- Covers a belt drive on the side of a robot's forearm. The same cover should serve both sides.
- Datum: the wrist pivot axis (x = 0, y = 0) and the forearm's flat side face (z = 0).
- The face is 150 mm high, rounded about the pivot at 75 mm radius, and runs back to x = 350 mm.
- Underneath: 44 mm pulleys up to 29 mm high, at x = 0 and at x = 177.5 mm on one side or 275 mm on the other. A motor plate round the second pulley is 68 mm long, 90 mm wide and 6.4 mm high, with screw heads up to 12.4 mm above the face.
- M4 threads, 8.5 mm deep, at (91, ±67), (265, ±67) and (−67, 0).
- A 1 mm gasket lies between, 0.8 mm when fitted.
- The cover may stand 50 mm above the face, as the forearm enters presses.
- Knocks, scale and oil mist.
- 600 a year.

The cover is symmetrical about its long axis and long enough for the farther motor, so one pattern serves both sides. At 600 a year a sand pattern is cheap to own, and A356 takes knocks better than a thin pressing.

It stands 34 mm high with a 4 mm crown. With the gasket, that leaves about 2 mm above the pulleys. The flanks lean in by 29 mm toward the top, so the cover slides off an obstacle, and they draw easily from the sand. The side walls are a little over 4 mm thick. At the seat they widen to a rim of about 7.5 mm for the gasket.

The screws lie only 8 mm from the edge. Each stands in a milled scallop that opens outward, on a floor 8 mm thick, so its head is sheltered and a driver reaches it. Inside, the wall is cast round each scallop and the cover stays closed.

The seat is faced after casting, then the cover is drilled and painted.

The model, in CadQuery:

```python
"""Side cover. Here z = 0 is its seat, which lies on the gasket, 0.8 mm above the forearm's face."""

import math
import cadquery as cq

CLEARANCE = {3: 3.4, 4: 4.5, 5: 5.5, 6: 6.6, 8: 9, 10: 11, 12: 13.5, 16: 18}


def polar(radius, angle, about=(0, 0)):
    return (about[0] + radius * math.cos(math.radians(angle)), about[1] + radius * math.sin(math.radians(angle)))


STOCK, DRAFT = 3, 1.5  # on castings
FOREARM_HALF = 75
SIDE_COVER_SCREWS = ((91, -67), (91, 67), (265, -67), (265, 67), (-67, 0))
SIDE_COVER_END, SIDE_COVER_RIM, SIDE_COVER_BAND, SIDE_COVER_CROWN, SIDE_COVER_WALL = 342, 8, 8, (29, 34), 4  # crown: inset, height
SCALLOPS, SCALLOP_FLOOR = ((12.7, 12.7, 12.7, 12.7, 19.05), (-90, 90, -90, 90, 180)), 8  # round each screw: width, and the way it opens


def bullet(radius, end, corner, level):
    """The forearm's side view: round about the wrist centre, square behind."""
    return (
        cq.Workplane("XY", origin=(0, 0, level))
        .moveTo(0, radius)
        .threePointArc((-radius, 0), (0, -radius))
        .lineTo(end - corner, -radius)
        .tangentArcPoint((end, corner - radius), relative=False)
        .lineTo(end, radius - corner)
        .tangentArcPoint((end - corner, radius), relative=False)
        .close()
        .val()
    )


def side_cover_loft(*sections):
    """A ruled body through outlines, each given by its level and inset."""
    wires = [bullet(FOREARM_HALF - inset, SIDE_COVER_END - inset, 5, z) for z, inset in sections]
    return cq.Workplane(obj=cq.Solid.makeLoft(wires, True))


def side_cover_room():
    inset, height = SIDE_COVER_CROWN
    room = side_cover_loft(
        (-STOCK, SIDE_COVER_RIM - 1),
        (SIDE_COVER_BAND + 1, SIDE_COVER_RIM),
        (height - SIDE_COVER_WALL, inset + 2),
    )
    length = height + STOCK + 1
    for (x, y), width in zip(SIDE_COVER_SCREWS, SCALLOPS[0]):
        r = (width + 8) / 2
        foot = r - length * math.tan(math.radians(DRAFT))
        post = cq.Solid.makeCone(foot, r, length, cq.Vector(x, y, -STOCK - 1))
        room = room.cut(cq.Workplane(obj=post))
    return room


def side_cover_skin():
    inset, height = SIDE_COVER_CROWN
    skin = side_cover_loft((0, -0.32), (SIDE_COVER_BAND, 0), (height, inset))
    return skin.faces(">Z").edges().fillet(8)


cover = side_cover_skin().cut(side_cover_room())

for spot, width, angle in zip(SIDE_COVER_SCREWS, *SCALLOPS):
    scallop = (
        cq.Workplane("XY", origin=(*polar(width, angle, spot), SCALLOP_FLOOR))
        .slot2D(3 * width, width, angle)
        .extrude(SIDE_COVER_CROWN[1] - SCALLOP_FLOOR)
    )
    cover = cover.cut(scallop)

holes = (
    cq.Workplane("XY", origin=(0, 0, -0.5))
    .pushPoints(SIDE_COVER_SCREWS)
    .circle(CLEARANCE[4] / 2)
    .extrude(SCALLOP_FLOOR + 1)
)

result = cover.cut(holes)
```
